- Sealing rim of a submersible's top hatch: it joins the hatch's dome to the seat on the hull.
- All on one axis. Seat: 476 mm outside, 432 mm bore, edges chamfered 1 mm, with an O-ring groove from 450 to 464 mm.
- Dome: 12.7 mm plate, part of a sphere of 535 mm inside radius. Its edge, about 458 to 469 mm across, is welded onto the ring's upper side, and the weld needs a ledge outside it.
- A latch bar 412 mm long turns just below the ring.
- Load: 3.67 MPa from outside over the sealed area, through dome, ring and seat.
- It must seal after welding, in seawater, opened several times a day.
- One a year.

The load is large: over a 460 mm seal circle, 3.67 MPa makes 610 kN. It should pass down with little offset, so the ring is a plain flat section with the dome's edge standing over the seat's groove and outer land. The bore is 432 mm like the seat's.

With 2 mm chamfers on the ring, the lands in contact measure about 17,000 mm², which gives 36 MPa on average. That is low for S355, which also welds to the dome.

The shallow dome also pushes the ring outward. Its plate carries 3.67 × 541 / 2 = 993 N/mm and slopes 25° at the edge, so 898 N/mm acts outward and makes 898 × 232 = 208 kN of hoop tension. The ring's section of 550 mm² alone would see 378 MPa, more than the yield of 345 MPa. But about 50 mm of the dome's edge works with it, another 630 mm², and that brings the stress down to about 176 MPa, half the yield. The weld between them must therefore go right through the dome's plate.

The outside is 494 mm, which leaves a flat ledge of about 10 mm beyond the dome for the weld. The ring is 18 mm thick when finished, as the program draws it. It is turned from a rolled ring, since a plate blank would waste the middle. Welding will pull it out of flat, so it is welded on with 2 mm to spare below, and its lower face is milled to size and chamfered on the welded hatch. The groove is in the seat, so this face stays plain and can simply be skimmed. Left bare it would rust and pit under the O-ring, so it is then painted with epoxy, rubbed smooth where the O-ring bears, and kept greased.

CAD program (CadQuery, mm):

```python
"""Hatch ring."""

import cadquery as cq

HATCHWAY = 432
HATCH_D, HATCH_BORE, HATCH_T = 494, HATCHWAY, 18

result = (
    cq.Workplane("XY")
    .circle(HATCH_D / 2)
    .circle(HATCH_BORE / 2)
    .extrude(HATCH_T)
    .faces("<Z or >Z")
    .edges()
    .chamfer(2)
)
```
